A robot carries two upper trays on a column at its front. Each tray needs a support that leaves the space above and beside it open; that makes 2,000 a year.

Datum: the centreline of the column's two uprights, and the tray's flat underside.
- Uprights: 20 x 40 mm slotted profiles, their outer faces 180 mm apart. Each outer face has two upright slots for M5 nuts, 10 mm ahead of and behind the centreline.
- A cover closes the column 26 mm behind the centreline. It has a slit beside each upright, 4 mm wide, from 7 to 49 mm below the tray.
- Tray: round, 344 mm across, screwed down from above with M4 at 65 mm to each side, 61 and 201 mm behind the centreline.
- Load: 10 kg, centred 136 mm behind the centreline.
- Dishes stand on the tray below, so keep the depth small toward the rear. The part is in view and gets wiped.

The slits call for thin, deep arms. I fold one piece of 2.5 mm S235 into a channel: a top plate under the tray and two side flanges that run forward through the slits and lie against the uprights' outer faces. The flanges are 180.5 mm apart inside. At exactly 180 mm, a coat of about 0.1 mm on each would make them bind on the uprights, by 0.2 mm in all. The extra 0.5 mm leaves 0.3 mm of play over the coat, and the screws then draw the flanges in.

Each flange is 40 mm deep in its slit and 48 mm just behind the cover, and tapers from there to 17 mm at the far end, following the bending moment and leaving height for the dishes below. With 50 N an arm, the moment at the rear screw is 6.3 N m, about 12 MPa across the hole. Nor does sagging ask for the depth: an arm only 17 mm deep throughout would give less than 0.5 mm at its end. The depth is there to set the screws apart in height.

Two M5 screws hold each arm, one in each slot and at different heights, so they sit 30 mm apart and resist tipping. The top plate starts behind the cover and has a 90 x 110 mm opening to save weight. It takes four pressed-in M4 nuts, so the tray is fitted from above with one tool. Powder coating suits the wiping.

The part in OpenSCAD (millimetres):

```openscad
// Tray bracket. z = 0 is the tray's underside; y points to the rear, and the uprights' centreline is at y = -106.

$fn = 96;

SIDES = [-1, 1];
CLEAR = 5.5;  // ISO 273 clearance hole for M5
CLINCH = 5.4;  // holes for self-clinching M4 nuts
COLUMN_BACK = -80;
TRAY_SCREWS = [for (y = [-45, 95], s = SIDES) [s * 65, y]];
UPRIGHT_X = 80;
UPRIGHT_Y = -106;
UPRIGHT = [20, 40];  // 20 series profile, slot 6
UPRIGHT_FRONT = UPRIGHT_Y - UPRIGHT.y / 2;
BRACKET_T = 2.5;
BRACKET_DEPTH = 48;
BRACKET_BOLTS = [[UPRIGHT_Y - 10, -17], [UPRIGHT_Y + 10, -39]];
BRACKET_PLAY = 0.5;  // over both uprights, with room for the powder coat

half = UPRIGHT_X + (UPRIGHT.x + BRACKET_PLAY) / 2 + BRACKET_T;
root = COLUMN_BACK + 6;
tip = 120;
nose = UPRIGHT_FRONT + 1;

function xy(p) = [p.x, p.y];
function unit(v) = v / norm(v);

// Points of the arc of radius r that rounds corner p between its neighbours a and b.
function arc(a, p, b, r) =
    let (
        u = unit(a - p),
        v = unit(b - p),
        bend = acos(u * v) / 2,
        centre = p + unit(u + v) * r / sin(bend),
        start = p + u * r / tan(bend) - centre,
        from = atan2(start.y, start.x),
        sweep = (180 - 2 * bend) * (cross(u, v) < 0 ? 1 : -1),
        steps = ceil($fn * abs(sweep) / 360)
    )
    [for (i = [0 : steps]) centre + r * [cos(from + sweep * i / steps), sin(from + sweep * i / steps)]];

// A face in XY through corners [u, v] or [u, v, radius].
module shape(points) {
    n = len(points);
    polygon([
        for (k = [0 : n - 1])
            let (p = points[k])
            each len(p) > 2
                ? arc(xy(points[(k + n - 1) % n]), xy(p), xy(points[(k + 1) % n]), p[2])
                : [p]
    ]);
}

// The section of the bent sheet; the inside radius is one thickness.
module folded() {
    inner = half - BRACKET_T;
    low = -BRACKET_DEPTH - 1;
    shape([
        [half, low], [half, 0, 2 * BRACKET_T], [-half, 0, 2 * BRACKET_T], [-half, low],
        [-inner, low], [-inner, -BRACKET_T, BRACKET_T], [inner, -BRACKET_T, BRACKET_T], [inner, low]
    ]);
}

module side_outline() {
    shape([
        [root, 1], [root, -8, 1.5], [nose, -8, 3], [nose, -BRACKET_DEPTH, 3],
        [root + 10, -BRACKET_DEPTH, 30], [tip, -17, 4], [tip, 1]
    ]);
}

module bracket() {
    difference() {
        intersection() {
            rotate([90, 0, 0])
                linear_extrude(height = 260, center = true)
                    folded();
            rotate([90, 0, 90])
                linear_extrude(height = 600, center = true)
                    side_outline();
        }

        translate([0, 25, 0])
            linear_extrude(height = 600, center = true)
                offset(r = 12)
                    square([90 - 2 * 12, 110 - 2 * 12], center = true);

        for (p = TRAY_SCREWS)
            translate([p.x, p.y, 0])
                cylinder(d = CLINCH, h = 600, center = true);

        for (p = BRACKET_BOLTS)
            translate([0, p.x, p.y])
                rotate([0, 90, 0])
                    cylinder(d = CLEAR, h = 600, center = true);
    }
}

bracket();
```
